An inflatable ball robot has a round opening at each side, where its bladder is clamped between two rings. Yours is the inner one.

The bladder is soft PVC, 1 mm thick, and should stay squeezed by a quarter. Inflated, its inner surface is a sphere of 301 mm radius; your clamping face lies 208.25 mm from that sphere's centre. The outer ring is 436 mm in outside diameter and has a tongue 1.5 mm high between radii 211 and 213.5 mm.

On a radius of 206.5 mm stand 32 evenly spaced M3 screws, which enter through 6 mm holes in the bladder. Each pulls with about 1000 N, and they must not crush the PVC. Every second one comes out whenever the ball is opened.

A mechanism 400 mm across passes through the ring, and enters it from the inner side on its way out. Wet outdoor use; four a year.

Left to the bladder, 32 kN of screw force would flow the PVC out of the joint. So each M3 thread stands in a boss 5.5 mm across and 0.75 mm high, which goes through the bladder's hole and meets the outer ring. The PVC keeps three quarters of its thickness, and 1000 N presses on each boss with about 70 MPa.

That holds for a wall of 1 mm. Ordinary balls run from 0.8 to 1.2 mm, and with bosses of 0.75 mm a wall of 0.8 mm would be squeezed by only 6% where a quarter is needed. So the ball's wall is measured at its openings before the ring is milled, and entered in the program as BLADDER_T. The program makes the bosses three quarters of it: 0.6 mm high for a wall of 0.8 mm, 0.9 mm for 1.2 mm.

A groove 1.5 mm deep, from radius 209.5 to 215 mm, takes the tongue with the bladder folded round it, and leaves 0.5 mm at each side for what is squeezed aside.

The bore is 404 mm, 2 mm clear of the mechanism all round, with a 1 mm chamfer at the inner side to guide it. The outer corner would lie 301.5 mm from the ball's centre and dig into the bladder; a 1.5 mm chamfer brings it inside 301 mm.

The ring is 8 mm thick, milled from 6061 plate and anodised against the wet.

CAD program (build123d, mm):

```python
"""Inner ring. Height 0 is its inner face, 200.25 mm from the ball's centre; the clamping face is at 8 and looks up."""

import math
from build123d import *

BLADDER_T = 1  # the ball's wall, 0.8 to 1.2: measure it at the openings and enter it here before milling
RIM_R = 218
RING_BORE_R = 202
RING_T = 8
RING_EDGE = 1.5  # chamfer where the bladder leaves the inner ring
RING_LEAD_IN = 1  # for the mechanism, on its way out
BLADDER_SQUEEZE = 0.25  # as a part of the wall
RING_STOP_D = 5.5
RING_STOP_H = BLADDER_T * (1 - BLADDER_SQUEEZE)
GROOVE_R = (209.5, 215)
TONGUE_H = 1.5
RIM_SCREW_R, RIM_SCREWS = 206.5, 16
UP = (Align.CENTER, Align.CENTER, Align.MIN)


def polar(radius, angle):
    return radius * math.cos(math.radians(angle)), radius * math.sin(math.radians(angle))


def ring_of(radius, count, start=0.0):
    return [polar(radius, start + k * 360 / count) for k in range(count)]


def at_height(points, z):
    return [(x, y, z) for x, y in points]


HUB_SCREWS = ring_of(RIM_SCREW_R, RIM_SCREWS, 180 / RIM_SCREWS)
RING_SCREWS = ring_of(RIM_SCREW_R, RIM_SCREWS)


def half_section(*corners):
    """The sketch of a turned piece from its corners (radius, height)."""
    with BuildSketch(Plane.XZ) as section:
        with BuildLine():
            Polyline(*corners, close=True)
        make_face()
    return section.sketch


with BuildPart() as ring:
    revolve(half_section((RING_BORE_R, RING_LEAD_IN), (RING_BORE_R + RING_LEAD_IN, 0), (RIM_R, 0), (RIM_R, RING_T - RING_EDGE), (RIM_R - RING_EDGE, RING_T), (GROOVE_R[1], RING_T),
                         (GROOVE_R[1], RING_T - TONGUE_H), (GROOVE_R[0], RING_T - TONGUE_H), (GROOVE_R[0], RING_T), (RING_BORE_R, RING_T)), Axis.Z)
    with Locations(*at_height(HUB_SCREWS + RING_SCREWS, RING_T)):
        Cylinder(RING_STOP_D / 2, RING_STOP_H, align=UP)
        Hole(3 / 2)

result = ring.part
```
